- Carries one idler gear on its ball bearing, in the gear train of a robot's wrist.
- Heights count from the floor of the gear room.
- Housing: a 13 mm H7 seat, 3 mm deep, with an M4 thread below it on the same axis.
- Bearing: 10 × 22 × 6 mm. Its inner ring stands still and must lie from 6 to 12 mm above the floor, held tight along its axis.
- A hardened washer, 12 mm across, and an M4 screw go on top.
- Load: 91 N from the gear on either side, both the same way, so 181 N across the axis at the wrist's peak torque.
- It runs in grease. 800 a year are needed.

One M4 screw can hold everything if it runs through the stud: washer, inner ring, stud and housing are then clamped in a row. So the stud is a short stepped sleeve with a 4.5 mm bore, turned from C45 bar in one chucking and blackened.

The lower part is 12.98 mm thick and 9 long. Its first 3 mm sit in the housing's seat and fix the centre distance, and its end is the shoulder that the bearing rests on, 6 mm above the floor. The journal is 9.98 mm, so the standing ring slides on by hand. It is 5.5 mm long, half a millimetre less than the bearing, and the washer therefore presses on the ring and not on the stud.

The load hardly matters: 181 N at 9 mm above the floor bends the lower part with about 8 MPa. Small chamfers of 0.3 mm lead both fits in.

The part in FreeCAD (millimetres):

```python
"""Idler stud. It lies along y: the floor of the gear room is at y = -74, and heights above it run towards -y."""

import FreeCAD as App
import Part
from FreeCAD import Vector

PLAY = 0.04
RING_PLAY = 0.02
PROUD = 0.5

GEAR_LEVEL = -86

lead = 0.3
end = GEAR_LEVEL + PROUD
shoulder = -80
head = -71
r_pin = (10 - RING_PLAY) / 2
r_head = (13 - PLAY / 2) / 2
r_bore = 4.5 / 2

# The corners (radius, level) of the turned shape, its outer edges chamfered
corners = [
    (r_pin - lead, end),
    (r_pin, end + lead),
    (r_pin, shoulder),
    (r_head - lead, shoulder),
    (r_head, shoulder + lead),
    (r_head, head - lead),
    (r_head - lead, head),
    (r_bore + lead, head),
    (r_bore, head - lead),
    (r_bore, end + lead),
    (r_bore + lead, end),
]
points = [Vector(r, level, 0) for r, level in corners]
profile = Part.Face(Part.makePolygon(points + points[:1]))

result = profile.revolve(Vector(0, 0, 0), Vector(0, 1, 0), 360)
Part.show(result)
```
